A pressing roller on a robot's printing head turns on two ball bearings, and at each end this piece carries the bearing from the side plate. Take the plate's outer face as zero. The plate is 10 mm thick, with a reamed 16 mm hole and four M3 threads on a radius of 19 mm, at -72°, 0°, 72° and 160°, seen from outside at either end. The bearing, 12 bore and 8 wide, sits in the roller's end at 13 to 21 inward, and the roller needs about 0.25 mm of end float at each side. The roller presses with up to 1.2 kN, and on an uneven surface one end may take it all. The piece goes in from outside, after the roller is in place. The shop needs 800 a year.

It has to enter through the plate with the roller already there, so I make it a stepped stub with a flange outside. It is turned from 6061-T6 and drilled.

The 16 mm part fills the reamed hole over the plate's full 10 mm and passes the load straight into it. The flange, 54 across and 3 thick, stops it from tilting and from coming out, and four M3 are enough for that. A boss 20 across stands 2 mm out in its middle.

Inside, the stub steps down to 12 at 12.75 mm. The bearing begins at 13, which gives the 0.25 mm of float. The step is the weakest place: with 1.2 kN at the bearing's middle, 4.25 mm away, the bending is 5.1 N m, or 30 MPa in a 12 mm section. Aluminium stands that easily.

The model, in CadQuery:

```python
"""Roller flange."""

import math
import cadquery as cq

PILOT_PLAY = 0.04  # off the diameter of a spigot
LEAD = 0.5  # lead-in chamfer
PLATE = 10
PLATE_IN = 70
ROLLER_HALF = 67
ROLLER_FLANGE = 54
ROLLER_BOSS = (20, 2)


def polar(r, angle, centre=(0, 0)):
    return centre[0] + r * math.cos(math.radians(angle)), centre[1] + r * math.sin(math.radians(angle))


PLATE_OUT = PLATE_IN + PLATE
ROLLER_SCREWS = [polar(19, a) for a in (-72, 0, 72, 160)]
SCREW_CLEARANCE, SCREW_GRIP = 3.4, 3
ROLLER_BEARING, ROLLER_FLOAT = (12, 28, 8), 0.5
SPIGOT = 16
SHOULDER = ROLLER_HALF + ROLLER_FLOAT / 2 - PLATE_OUT
JOURNAL_END = ROLLER_HALF - ROLLER_BEARING[2] - PLATE_OUT

flange = cq.Workplane("XY").circle(ROLLER_FLANGE / 2).extrude(SCREW_GRIP).edges("%CIRCLE").chamfer(LEAD)
boss = (
    cq.Workplane("XY").workplane(offset=SCREW_GRIP)
    .circle(ROLLER_BOSS[0] / 2).extrude(ROLLER_BOSS[1])
    .faces(">Z").edges().chamfer(LEAD)
)
spigot = (
    cq.Workplane("XY")
    .circle((SPIGOT - PILOT_PLAY) / 2).extrude(SHOULDER)
    .faces("<Z").edges().chamfer(LEAD)
)
journal = (
    cq.Workplane("XY").workplane(offset=SHOULDER)
    .circle((ROLLER_BEARING[0] - PILOT_PLAY) / 2).extrude(JOURNAL_END - SHOULDER)
    .faces("<Z").edges().chamfer(LEAD)
)
screw_holes = cq.Workplane("XY").pushPoints(ROLLER_SCREWS).circle(SCREW_CLEARANCE / 2).extrude(SCREW_GRIP)

result = flange.union(boss).union(spigot).union(journal).cut(screw_holes)
```
